- Job: join one top corner of a bolted outdoor plant stand from outside, and locate the tub that stands on it.
- Datum: the leg's outer vertical edge, at the height of its top end. The leg is a 40 mm square tube with 3 mm corner radii.
- Two horizontal angles stand on the leg's end, their outer faces flush with the leg's. Each takes M6 bolts 28.5 and 57.5 mm from the datum edge, 12 mm up. Their coated holes measure 6.2 mm.
- The leg takes one M6 bolt through each outer face, 12.5 mm from the edge. Seen from outside, the right one is 72 mm down and the left one 52 mm down.
- The tub's floor lies up to 34.5 mm above the datum. Overlap its side by at least 40 mm. The side stands 7.5 mm inside the leg's outer faces.
- If the bolts slip, the 447 mm leg may lean 10 mm at most.
- Sideways push from the tub: 300 N.
- Wetted daily. 40,000 a year, all corners alike.

The part has to wrap two faces, hold six bolts and stand up beside the tub, so I fold it from a single plate. It is 2.5 mm galvanised sheet, blanked and pierced in one stroke, folded to a 2.5 mm inside radius and powder coated. The leg's 3 mm corner seats in that fold.

The plate is 185 mm tall. Its top stands 80 mm above the leg's end, which leaves 45.5 mm beside the tub. The wings are 85 mm wide at the angle bolts and taper to 27 mm at top and bottom, which saves steel where there are no bolts. The free corners are rounded to 2 mm.

The angle bolts get 6.4 mm holes. With 0.08 mm of powder on the wall, the lean from play is about 7 mm. Holes of 6.6 mm would bring it to about 10 mm, with no margin. The leg bolts get 6.6 mm, as they don't set the angles' squareness. Every hole lies more than two thicknesses clear of the bend.

CAD program (OpenSCAD, mm):

```openscad
/*
Gusset, upright as fitted.

The origin is the fold's outer corner at the plate's lower edge: 105 mm below the
brief's datum and 2.5 mm outside both of the leg's outer faces.
GUSSET_Z (the plate's lower edge) and BOLT_Z (the angle bolts) are heights above the ground.
*/

$fn = 96;
eps = 0.1;

GUSSET_Z = 491;
BOLT_Z = 608;
M6_CLOSE = 6.4;
M6_HOLE = 6.6;
GUSSET_T = 2.5;  // thickness
GUSSET_R = 2.5;  // inside radius
GUSSET_H = 185;
WING = 85;
TIP = 27;
CORNER_R = 2;
WING_LOW = 106;
WING_HIGH = 132;
ANGLE_BOLTS = [31, 60];
LEG_BOLT = 15;
// the two leg bolts cross at different heights
LOW_BOLT = 33;
HIGH_BOLT = 53;
WING_OUTLINE = [[TIP, 0], [WING, WING_LOW], [WING, WING_HIGH], [TIP, GUSSET_H]];

function wing_holes(leg_bolt_z) = concat(
    [[LEG_BOLT, leg_bolt_z, M6_HOLE]],
    [for (u = ANGLE_BOLTS) [u, BOLT_Z - GUSSET_Z, M6_CLOSE]]
);

// An L with its heel at the origin.
module folded_angle(width, height, t, r, length) {
    c = [r + t, r + t];  // centre of both bend radii
    step = 360 / $fn;
    linear_extrude(height = length)
        polygon(concat(
            [[0, height]],
            [for (a = [180:step:270]) c + (r + t) * [cos(a), sin(a)]],
            [[width, 0], [width, t]],
            [for (a = [270:-step:180]) c + r * [cos(a), sin(a)]],
            [[t, height]]
        ));
}

// One wing's face, drawn past the fold so that only its outer corners are rounded.
module wing(leg_bolt_z) {
    past = 2 * CORNER_R;
    linear_extrude(height = 3 * WING, center = true)
        difference() {
            offset(r = CORNER_R)
                offset(delta = -CORNER_R)
                    polygon(concat([[-past, 0]], WING_OUTLINE, [[-past, GUSSET_H]]));
            for (h = wing_holes(leg_bolt_z))
                translate([h[0], h[1]])
                    circle(d = h[2]);
        }
}

module gusset() {
    intersection() {
        // slightly oversize: the wing outlines trim it to size
        translate([0, 0, -eps])
            folded_angle(WING + eps, WING + eps, GUSSET_T, GUSSET_R, GUSSET_H + 2 * eps);
        rotate([90, 0, 0])
            wing(LOW_BOLT);
        rotate([90, 0, 90])
            wing(HIGH_BOLT);
    }
}

gusset();
```
